- Closes the gap between two steel posts beside a cabinet door, and gives the door's hinge and foam seal their seat.
- Datum: the middle of the bay, y along the cabinet, z up. The posts' inner faces are at y = ±190, and the posts run from z = -229.8 to +229.8. A steel rail fills the top 31.75 mm. The outer faces must end up flush.
- The door's seal is 7 wide. Its front edge is at y = -131 and its lower edge at z = -226.8. The rear post and the top rail carry its other two sides.
- The hinge leaf takes five M3 x 6 screws at y = -147, 90 apart about z = 0. The leaf is 1.5 thick.
- A foam gasket lies under the posts' feet and must be closed here too.
- The same piece must serve both sides of the cabinet. 100 a year.

Two edges of the doorway lack a seat, the front and the bottom. One L-shaped plate supplies both, so seal and hinge lie in one plane without fitting. It is laser cut from S235, which welds to the posts.

The stile runs from the front post to y = -124, exactly the inner edge of the seal, so the opening stays as wide as it can: 314 mm. The sill is 20 high. It carries the seal's lower run with 10 mm to spare above it, and its bottom edge presses on the foam along the whole bay. The stile stops under the top rail.

The plate is 4.76 thick. An M3 x 6 screw goes 4.5 mm in past the hinge leaf, so it has nine turns of thread and doesn't stick out inside. The threads go right through and the outline is plain, so the plate can be turned over for the other side.

The model, in OpenSCAD:

```openscad
// Door frame.
// Stile and sill, welded flush between the posts; the rear post and the deck rail close the gasket's seat.
// Drawn lying flat: x here is the brief's y, y is the brief's z, and z = 0 is the middle of the plate's thickness.

$fn = 96;

GASKET_GAP = 2;
WAIST_Z = 310;
DECK_Z = 780;
DECK = 6.35;
UNDER_DECK = DECK_Z - DECK;
TUBE = 31.75;
DOOR_Y = 190;
DOOR_FRAME = 4.76;
DOOR_SILL = 20;
DOOR_SEAL = 7;
// frame and shells stand between the gaskets of waist and deck
SHELL_Z = WAIST_Z + GASKET_GAP;
SHELL_TOP = UNDER_DECK - GASKET_GAP;
POST = SHELL_TOP - SHELL_Z;
HINGE_Y = -135;
HINGE_WIDE = 21;
HINGE_D = 6;
HINGE_LENGTH = 450;

DOOR_EDGE = HINGE_Y + HINGE_D / 2 + 1;
STILE_SCREWS = [for (k = [0:4]) [HINGE_Y - HINGE_WIDE + 9, (k - 2) * HINGE_LENGTH / 5]];
STILE_SCREW_D = 3;

module door_frame_holes() {
    for (p = STILE_SCREWS)
        translate(p) circle(d = STILE_SCREW_D);
}

module door_frame() {
    stile = DOOR_EDGE + DOOR_SEAL;
    low = -POST / 2;
    top = POST / 2 - TUBE;

    linear_extrude(height = DOOR_FRAME, center = true)
        difference() {
            polygon([
                [-DOOR_Y, low],
                [DOOR_Y, low],
                [DOOR_Y, low + DOOR_SILL],
                [stile, low + DOOR_SILL],
                [stile, top],
                [-DOOR_Y, top]
            ]);
            door_frame_holes();
        }
}

door_frame();
```
